Please design the bar that ties together the two walls of a cable chain, 57 mm apart, and keeps the cables in. It is pressed on by thumb and opened with a screwdriver of up to 4 × 0.8 mm, again and again.

Heights are from the plane that faces the cables; the chain's outside is at 7.5 mm. From each wall stands a lug, 7.2 mm wide and 12 mm long, from height 0.1 to 5.8. Its first 2.5 mm are a foot 14 mm wide. Beads on its sides, 8.8 mm across and 6.5 mm long, have undersides that rise outward at 30° from height 1.6. A ridge on top, 6.8 mm wide and 5.6 mm along the lug, is centred 8.25 mm from the wall and reaches 7.5.

Bars follow each other at 46.4 mm. The links fold by 48.5° about pivots midway between bars, 20 mm below the outside face.

Cables weigh 0.7 N a bar. Oil mist, 0 to 60 °C; 2,200,000 a year.

Cable weight is trivial here; the latch and the folding links shape the bar.

It is 56.8 mm long, so it drops between the walls with 0.1 mm at each end. Each end has a 14.2 mm seat for the lug's foot. Two spring arms in the seat hook under the beads, and their 30° faces draw the bar tight. An arm 1.6 mm thick and 13.5 mm long to its hook spreads 0.65 mm, a strain of 0.86%. PA6-GF30 bears that repeatedly once conditioned.

A 12.4 × 5.8 mm window takes the ridge, which fixes the walls' spacing, and leaves room beside it for the screwdriver.

The bar is 21 mm wide, with 28 mm ends. Folded, neighbouring ends still miss each other by 0.35 mm; at 29 mm they would meet.

It is moulded with a slide at each end to form the arms. The cable side is cored, its edges are rounded 0.8 mm, and the arms sit 0.9 mm below it, clear of the cables.

The part in CadQuery (millimetres):

```python
"""Crossbar."""

from math import radians, tan
import cadquery as cq

HEIGHT = 40
INNER_WIDTH, INNER_HEIGHT = 57, 25
DRAFT, FIT_DRAFT = 1, 0.5  # the lesser on faces that fit
CORNER_R, FACE_R = 0.6, 0.4
LABEL_DEPTH = 0.4
PLAY = 0.2  # of the crossbar's length between the walls
BAR_L, BAR_W, BAR_H = INNER_WIDTH - PLAY, 21, (HEIGHT - INNER_HEIGHT) / 2
EAR_W, EAR_L, EAR_R, EAR_RELIEF, EAR_RELIEF_W = 28, 4.4, 3, 1.2, 4
WINDOW_W, WINDOW_L, WINDOW_Y, WINDOW_TAPER = 12.4, 5.8, 20.25, 2
PANEL_W, PANEL_L, PANEL_R = 7.5, 9.5, 1
BAR_WALL, BAR_RIB, BAR_R = 2, 3, 0.8
SEAT_W, SEAT_H, SEAT_Y = 14.2, 5.8, 9  # open to the bar's end; it begins SEAT_Y from the middle
EAR_CORE_W, EAR_CORE_H, EAR_CORE_L, EAR_CORE_X = 2, 3.5, 4, 9.6
TONGUE_W, TONGUE_L, TONGUE_T = 6.4, 7, 2.4
ARM_L, ARM_T, ARM_H, ARM_X, ARM_Z = 16.5, 1.6, 3.7, 4.3, 0.9
HOOK_L, HOOK_X, HOOK_Z, HOOK_LAND, HOOK_SLOPE = 3, 3.7, 1.7, 0.6, 30  # the tip of an arm's hook, and its face under the bead
SEAT_L = BAR_L / 2 - SEAT_Y


def level(z, x=0):
    """A workplane at height z, with its origin at x."""
    return cq.Workplane("XY", origin=(x, 0, z))


def along(y, way):
    """A workplane across a crossbar, which faces along it toward way; its y is the bar's z."""
    return cq.Workplane(cq.Plane(origin=(0, y, 0), xDir=(-way, 0, 0), normal=(0, way, 0)))


def rounded(width, height, radius):
    """A rectangle with rounded corners."""
    return cq.Sketch().rect(width, height).vertices().fillet(radius)


def seat():
    """The channel for the lug in a crossbar's +y end, less a tongue that carries the cable face on to the lug; and the ears' coring."""
    channel = along(BAR_L / 2, -1).placeSketch(rounded(SEAT_W, 2 * SEAT_H, FACE_R)).extrude(SEAT_L, taper=FIT_DRAFT)
    tongue = along(SEAT_Y, 1).rect(TONGUE_W, 2 * TONGUE_T).extrude(TONGUE_L, taper=FIT_DRAFT)
    core = (
        cq.Workplane("XZ", origin=(EAR_CORE_X, BAR_L / 2, BAR_H / 2))
        .placeSketch(rounded(EAR_CORE_W, EAR_CORE_H, CORNER_R))
        .extrude(EAR_CORE_L, taper=DRAFT)
    )
    return channel.cut(tongue).union(core).union(core.mirror("YZ"))


def arms():
    """The two spring arms in that seat, sunk below the cable face; their hooks snap under the lug's beads."""
    middle = ARM_X + ARM_T / 2
    root = (middle, ARM_Z + ARM_H / 2)
    wall = along(SEAT_Y, 1).center(*root).rect(2 * ARM_T, 2 * ARM_H).extrude(-BAR_WALL)  # the seat's end wall, for the root's fillets
    arm = (
        along(SEAT_Y, 1)
        .center(*root)
        .rect(ARM_T, ARM_H)
        .extrude(ARM_L, taper=FIT_DRAFT)
        .union(wall)
        .edges("|Z")
        .filter(lambda e: abs(e.Center().y - SEAT_Y) < PLAY and e.Length() < ARM_H + PLAY)
        .fillet(FACE_R)
        .cut(wall)
    )
    top = HOOK_Z + (middle - HOOK_X) * tan(radians(HOOK_SLOPE))
    hook = (
        along(SEAT_Y + ARM_L - HOOK_L, 1)
        .polyline([(HOOK_X, HOOK_Z), (HOOK_X, HOOK_Z - HOOK_LAND), (middle, HOOK_Z - HOOK_LAND), (middle, top)])
        .close()
        .extrude(HOOK_L, taper=FIT_DRAFT)
    )
    arm = arm.union(hook)
    return arm.union(arm.mirror("YZ"))


def turned(part):
    """The same at the bar's other end."""
    return part.rotate((0, 0, 0), (0, 0, 1), 180)


end, tray = BAR_L / 2, SEAT_W - 2 * FACE_R
shoulder = end - EAR_L
outline = (
    level(BAR_H)
    .moveTo(BAR_W / 2, EAR_R - shoulder)
    .lineTo(BAR_W / 2, shoulder - EAR_R)
    .tangentArcPoint((EAR_R, EAR_R))
    .lineTo(EAR_W / 2, shoulder)
    .lineTo(EAR_W / 2, end - EAR_RELIEF)
    .lineTo(EAR_W / 2 - EAR_RELIEF_W, end)
    .lineTo(EAR_RELIEF_W - EAR_W / 2, end)
    .lineTo(-EAR_W / 2, end - EAR_RELIEF)
    .lineTo(-EAR_W / 2, shoulder)
    .lineTo(-BAR_W / 2 - EAR_R, shoulder)
    .tangentArcPoint((EAR_R, -EAR_R))
    .lineTo(-BAR_W / 2, EAR_R - shoulder)
    .tangentArcPoint((-EAR_R, -EAR_R))
    .lineTo(-EAR_W / 2, -shoulder)
    .lineTo(-EAR_W / 2, EAR_RELIEF - end)
    .lineTo(EAR_RELIEF_W - EAR_W / 2, -end)
    .lineTo(EAR_W / 2 - EAR_RELIEF_W, -end)
    .lineTo(EAR_W / 2, EAR_RELIEF - end)
    .lineTo(EAR_W / 2, -shoulder)
    .lineTo(BAR_W / 2 + EAR_R, -shoulder)
    .tangentArcPoint((-EAR_R, EAR_R))
    .close()
    .val()
)
drafted = outline.offset2D(-BAR_H * tan(radians(DRAFT)), "intersection")[0].moved(cq.Location((0, 0, -BAR_H)))
bar = cq.Workplane(obj=cq.Solid.makeLoft([outline, drafted]))

# Cable side: two recesses and two seats, with all their edges rounded
recess = (
    level(0, (tray + BAR_RIB) / 4)
    .placeSketch(rounded((tray - BAR_RIB) / 2, 2 * (SEAT_Y - BAR_RIB), PANEL_R))
    .extrude(BAR_H - BAR_WALL, taper=DRAFT)
)
bar = bar.cut(recess).cut(recess.mirror("YZ"))
bar = bar.cut(seat()).cut(turned(seat()))
bar = bar.faces("<Z").edges().fillet(BAR_R)
bar = bar.union(arms()).union(turned(arms()))

# Outer side: windows for the ridges, label recess
windows = (
    level(BAR_H)
    .pushPoints([(0, -WINDOW_Y), (0, WINDOW_Y)])
    .rect(WINDOW_W, WINDOW_L)
    .extrude(-BAR_WALL, taper=WINDOW_TAPER)
)
label = level(BAR_H).placeSketch(rounded(PANEL_W, PANEL_L, PANEL_R)).extrude(-LABEL_DEPTH)

result = bar.cut(windows).cut(label)
```
